A hand lever locks the drone's arm by drawing a hook over a bar. 2,000 a year; gloved hands, spray, vibration.

The origin is its pivot, z along the axis. It turns between two ears whose inner faces are at z ±19, on a shoulder screw with an M5 thread from each side. Shut is 0°, open −100°, parked +57.5°. With the lever shut, the bar, 8 mm thick and reaching to z ±25, has its centre at (23.1, 0). The hook hangs on a 12 mm cross pin, 36 long, and measures about 37 from pin to bar. It carries 1,000 N and must not spring open. A 3 mm pin at (−13.5, −13.4) limits the hook's swing.

Fixed 6 mm pegs, at radius 22 and 55° when shut and from z ±12.5 outward, stop the lever open and parked. On the +z side a spring leaf, outer face at z 25.5, has an 8 mm eye at (34.5, −13.6) that must catch the shut lever. Fingers reach it from −z.

The lever must hold 1,000 N without anyone's hand on it, so the cross pin goes at (−14, −2). Shut, that is 8° past the line from pivot to bar, and the hook's pull keeps the lever closed.

The body is two flanges about 6 mm thick, joined by a 4 mm web along the back. The hook swings between them, and the web is cut away near the pin to let its threaded end through. Each flange takes 500 N, only 7 MPa under the pin. Overall width is 36.4 mm, leaving 0.8 to each ear.

The flanges' edges are shaped to meet the fixed pegs at −100° and +57.5°. At 0° they lie against the bar, at y −4, which stops the lever where the hook's pull holds it.

A tab about 16 mm wide reaches to z −50, some 32 mm clear of the flange, which is room for gloved fingers. On the other side a 6 mm peg rises to z 27.6, about 2 mm through the leaf.

All this in one piece suits an A380 die casting, reamed and tapped, then powder coated with its holes plugged.

The model, in build123d:

```python
"""Latch lever B."""

import math
from collections import namedtuple
from build123d import *

DRAFT = 1.5
PITCH = {3: 0.5, 4: 0.7, 5: 0.8, 6: 1, 10: 1.5}
SINK = 1
LEAD_IN = 0.4
BAR_AT = (76, 70)
LEVER_AT = (83, 48)
LEVER_IN, LEVER_OUT, LEVER_LONG, LEVER_TAB = 12, 18.2, 72, 50
BARREL_D, BARREL_AT, BARREL_BOSS = 12, (-14, -2), 9  # 8 degrees past dead centre
PEG_D = 6
HOOK_STOP_AT = (-13.5, -13.4)
HOOK_STOP_D = 3
CATCH_AT = (85.5, 85)
CATCH_PEG_TOP = 27.6
DOWN = (0, 0, -1)
Bore = namedtuple("Bore", "at along d depth kind", defaults=["plain"])  # kind: plain, ream, tap, blind tap, sunk, flat


def tan(degrees):
    return math.tan(math.radians(degrees))


def spot(frame, x=0, y=0, z=0):
    return (frame * Pos(x, y, z)).position


def rect(x0, x1, y0, y1):
    return [(x0, y0), (x1, y0), (x1, y1), (x0, y1)]


def outline(points, r=0, inset=0):
    """A closed wire through corners (x, y) or (x, y, radius), moved inward by inset."""
    corners = [Vector(p[0], p[1]) for p in points]
    sense = math.copysign(1, sum(a.cross(b).Z for a, b in zip(corners, corners[1:] + corners[:1])))
    runs = []
    for k, p in enumerate(corners):
        come, go = (p - corners[k - 1]).normalized(), (corners[(k + 1) % len(corners)] - p).normalized()
        turn = math.atan2(come.cross(go).Z, come.dot(go))
        left = Vector(0, 0, 1).cross(come + go).normalized()
        p = p + left * (sense * inset / math.cos(turn / 2))
        radius = points[k][2] if len(points[k]) > 2 else r
        radius = radius and max(radius - inset * math.copysign(1, turn * sense), 0.3)
        reach, sag = radius * abs(math.tan(turn / 2)), radius * (1 / math.cos(turn / 2) - 1)
        runs.append((p - come * reach, p + left * math.copysign(sag, turn), p + go * reach))
    edges = []
    for k, (start, middle, end) in enumerate(runs):
        edges.append(Edge.make_line(runs[k - 1][2], start))
        if (end - start).length > 1e-6:
            edges.append(Edge.make_three_point_arc(start, middle, end))
    return Wire(edges)


def drafted(points, z0, z1, r=2, angle=DRAFT):
    """A prism that is widest at z0 and narrows toward z1."""
    return Solid.make_loft([Pos(0, 0, z0) * outline(points, r), Pos(0, 0, z1) * outline(points, r, abs(z1 - z0) * tan(angle))], ruled=True)


def parted(points, z, r=2, angle=DRAFT, bevel=0):
    """A prism from -z to z that is widest in the middle."""
    levels = sorted({(s * at, at * tan(angle) + more) for s in (-1, 1) for at, more in ((0, 0), (z - bevel, 0), (z, bevel))})
    return Solid.make_loft([Pos(0, 0, at) * outline(points, r, inset) for at, inset in levels], ruled=True)


def peg(x, y, d, z0, z1, angle=DRAFT):
    """A round boss or core pin, d across at z0, narrower at z1."""
    return Solid.make_cone(d / 2, d / 2 - abs(z1 - z0) * tan(angle), abs(z1 - z0), Plane((x, y, z0), z_dir=(0, 0, z1 - z0)))


def lathed(profile):
    """A body of revolution about z from corners (r, z)."""
    return Solid.revolve(Plane.XZ * Face(outline(profile)), 360, Axis.Z)


def bores(holes):
    """What the drills, reamers and taps take away; threads stand at their major diameter."""
    cuts = []
    for hole in holes:
        r, profile = hole.d / 2, [(0, -0.5), (hole.d / 2, -0.5), (hole.d / 2, hole.depth)]
        if sink := {"sunk": SINK, "ream": LEAD_IN, "flat": LEAD_IN}.get(hole.kind):
            profile[1:2] = [(r + sink, -0.5), (r + sink, 0), (r, sink)]
        if hole.kind == "blind tap":
            r, deep = (hole.d - PITCH[hole.d]) / 2, hole.depth + 3 * PITCH[hole.d]
            profile += [(r, hole.depth), (r, deep), (0, deep + 0.6 * r)]
        else:
            profile += [(0, hole.depth + 0.6 * r * (hole.kind != "flat"))]
        cuts.append(Plane(Vector(hole.at), z_dir=Vector(hole.along)) * lathed(profile))
    return cuts


def cast_or_machined(casting, holes, machined):
    with BuildPart() as piece:
        add(casting)
        if machined:
            add(bores(holes), mode=Mode.SUBTRACT)
    return piece.part


LATCH = Pos(*LEVER_AT) * Rot(0, 0, math.degrees(math.atan2(BAR_AT[1] - LEVER_AT[1], BAR_AT[0] - LEVER_AT[0])))  # the shut lever, in the axes in which BAR_AT, LEVER_AT and CATCH_AT are given
ALONG_Y = Plane.ZX.location  # draws in z and x, and extrudes along y
LEVER_OUTLINE = [(BARREL_AT[0] - BARREL_BOSS, 7.8, 8.9), (BARREL_AT[0] - BARREL_BOSS, -17, 8.9), (LEVER_LONG, -17, 1.5), (LEVER_LONG, -11.5, 1.5), (40, -3.6, 10), (12, -3.6, 3), (4, 7.8, 6)]
LEVER_GAP = ALONG_Y * drafted(rect(-LEVER_IN - 0.35, LEVER_IN + 0.35, -40, 90), 12, -13, 2, 1.2)
LEVER_MOUTH = ALONG_Y * drafted(rect(-LEVER_IN - 0.1, LEVER_IN + 0.1, -39, 11), 0, -20, 2, 1.2)
LEVER_HOLES = [
    Bore((*BARREL_AT, LEVER_OUT), DOWN, BARREL_D, 2 * LEVER_OUT + 1, "ream"),
    Bore((*HOOK_STOP_AT, LEVER_OUT), DOWN, HOOK_STOP_D - 0.02, 2 * LEVER_OUT + 1, "ream"),
    *(Bore((0, 0, s * LEVER_OUT), (0, 0, -s), 5, 8, "tap") for s in (-1, 1)),
]
CATCH_PEG = spot(LATCH.inverse(), *CATCH_AT)


def make_latch_lever_a(machined=True):
    """The opposite hand, which is mirrored below: two flanges on a web, with the finger tab toward +z and the spring leaf's peg toward -z."""
    with BuildPart() as lever:
        add([parted(LEVER_OUTLINE, LEVER_OUT), *(drafted(rect(54, LEVER_LONG - 0.5, -17.4, -12.6), 0, z, 1.8) for z in (LEVER_TAB, 1 - LEVER_OUT))])
        add([LEVER_GAP, LEVER_MOUTH], mode=Mode.SUBTRACT)
        for s in (-1, 1):
            add([drafted(p, s * LEVER_OUT, s * (LEVER_OUT - 2.5), 1.5, 6) for p in (rect(13, 30, -14, -6.5), [(32.5, -14), (52, -14), (52, -9.6), (39, -6.5), (32.5, -6.5)])], mode=Mode.SUBTRACT)
        add(peg(CATCH_PEG.X, CATCH_PEG.Y, PEG_D + 0.3, 3 - LEVER_OUT, -CATCH_PEG_TOP))
    return cast_or_machined(lever.part, LEVER_HOLES, machined)


machined = True
part = make_latch_lever_a(machined)
plane = Plane.XY

with BuildPart() as other:
    add(part.mirror(plane))

result = other.part
```
